- Job: carry the work deck of a pole-mounted substation, cantilevered forward from two bearers that are clamped to two concrete poles.
- Datum: the pole's axis, with x forward. One beam runs on each side of each pole, under the bearers. The pole's side is about 91 mm from its axis.
- Bearers: M12 bolts at x = 137 and x = -137. The distance between them varies with the pole's width as cast.
- Deck: lies on top and ends at x = 1,045. M10 bolts at x = 200 (deck), 915 (railing foot) and 1,027 (railing).
- Load: 2 kN of crew and tools, at worst all on one beam at the deck's outer edge.
- Outdoors. Some also carry lugs for ladder or conduit.
- 800 a year.

The worst moment is at the front bearer bolt: 2,000 N x 908 mm = 1.8 kN m. I take an 82.6 x 38.1 mm channel, 4.76 mm thick, in S355. With both flanges drilled for the M12 bolt, its section modulus is about 12,300 mm³, which gives 147 MPa against a yield of 355.

A channel has flat flanges, for bolts and for lugs welded underneath. It is sawn to 1,240 mm, from x = -195 to the deck's edge.

The front bearer hole is round and fixes the beam. The rear one is a slot with 20 mm of play along the beam, which takes up the pole's width. All bolt holes lie on one line, 22 mm from the back of the web.

Every hole goes through both flanges. The beam can then be turned over, and one piece serves either side of a pole.

The model, in OpenSCAD:

```openscad
// Cross beam, drawn on end: z = 0 is the pole's axis and z runs forward, as x does in the brief.
// Here x is vertical, from the beam's mid-height, and the back of the web lies at y = 0.

$fn = 96;

IN = 25.4;
PL5 = 4.76;
CLEAR_10 = 11;  // clearance holes for M10 and M12
CLEAR_12 = 13.5;
GROUND = 2000;  // ground level: so much of each pole is buried
POLE_L = 9000;
POLE_HEAD = 165;
POLE_FOOT = 280;
POLE_TAPER = (POLE_FOOT - POLE_HEAD) / 2 / (GROUND + POLE_L);

// Half the pole's width, front to back, at height z over its foot.
function face(z) = POLE_HEAD / 2 + (GROUND + POLE_L - z) * POLE_TAPER;

BOLT_SLOT = 20;
DECK_Z = GROUND + 3370;
DECK_X1 = 1045;
BEARER_GAUGE = 25;
BEARER_X = face(DECK_Z);
BEARER_BOLT_X = BEARER_X + BEARER_GAUGE;
BEAM_W = 3.25 * IN;
BEAM_H = 1.5 * IN;
BEAM_X0 = -195;
BEAM_GAUGE = 22;
DECK_BOLT_X = 200;
RAIL_BOLT_X = 1027;
RAIL_FOOT_X = 915;
eps = 0.1;

// Channel section, its back on the x axis.
module channel(w, h, wall = PL5) {
    a = w / 2;
    b = w / 2 - wall;
    polygon([[-a, 0], [a, 0], [a, h], [b, h], [b, wall], [-b, wall], [-b, h], [-a, h]]);
}

// A hole along x through both flanges, at z along the beam from the pole's axis.
module drill(d, z) {
    translate([-BEAM_W / 2 - eps, BEAM_GAUGE, z])
        rotate([0, 90, 0])
            cylinder(d = d, h = BEAM_W + 2 * eps);
}

// A slot that lies along z.
module slot(d, play, z) {
    hull()
        for (s = [-1, 1])
            drill(d, z + s * play / 2);
}

// Drilled through both flanges, so that one piece serves either side of a pole
difference() {
    translate([0, 0, BEAM_X0])
        linear_extrude(height = DECK_X1 - BEAM_X0)
            channel(BEAM_W, BEAM_H);
    drill(CLEAR_12, BEARER_BOLT_X);
    slot(CLEAR_12, BOLT_SLOT, -BEARER_BOLT_X);
    for (x = [DECK_BOLT_X, RAIL_FOOT_X, RAIL_BOLT_X])
        drill(CLEAR_10, x);
}
```
